Inspectors measure the roughness of blast-cleaned steel with a point that drops between the peaks. This is that point, to ASTM D4417 method B.

- Tip: a 60 degree cone ending in a radius of 50 microns.
- With the face of the gauge's foot as datum, the tip stands 1.0 mm outside it when free. Valleys are up to 0.8 mm deep, and nothing but the cone may enter them.
- Holder: a blind bore, 1.55 mm across and 3.5 mm deep, whose mouth lies 1.0 mm inside the foot's face. The point stays in it for good and rests on its bottom.
- A spring presses the tip on the steel with 1 to 2 N.
- It should last 20,000 readings on steel that may still hold blasting grit.
- 0 to 50 °C.
- 3,000 a year.

Wear at the tip decides this part, since a blunted radius no longer reaches the valley floor. Even if the whole rounded end bears, 2 N on 0.0059 mm² is 340 MPa, and grit adds scratching. Tungsten carbide is harder than the steel it touches and brazes well. Whether it lasts 20,000 readings is still to be tested.

The blank is pressed and sintered with stock on every face, then diamond ground. The 50 micron radius is eroded and polished last.

The shank is 1.5 mm across, which leaves 0.025 mm a side for braze in the holder. The length is 5.5 mm: 3.5 mm in the bore, 1 mm to the foot's face and 1 mm beyond it. At 60 degrees the cone is 1.25 mm tall, so everything that projects from the foot is cone and the shank can't touch the rim of a valley.

The model, in CadQuery:

```python
"""Point. The stylus of ASTM D4417 method B: a 60 degree cone that ends in a radius of 0.05."""

from math import cos, radians, sin, tan
import cadquery as cq

PROUD = 1
CONE = 60
POINT_D = 1.5
POINT_L = 5.5
POINT_TIP_R = 0.05
TIP_ARC = 90 - CONE / 2
CONE_Y = POINT_D / 2 / tan(radians(CONE / 2)) - POINT_TIP_R * (1 / sin(radians(CONE / 2)) - 1) - PROUD


def tip_arc(angle):
    """Radius and height of the point's ball, so many degrees from the axis."""
    return POINT_TIP_R * sin(radians(angle)), POINT_TIP_R * (1 - cos(radians(angle))) - PROUD


r, top = POINT_D / 2, POINT_L - PROUD
point = (
    cq.Workplane("XZ")
    .moveTo(*tip_arc(0))
    .threePointArc(tip_arc(TIP_ARC / 2), tip_arc(TIP_ARC))
    .lineTo(r, CONE_Y)
    .lineTo(r, top)
    .lineTo(0, top)
    .close()
    .revolve(360, (0, 0, 0), (0, 1, 0))
)

result = point
```
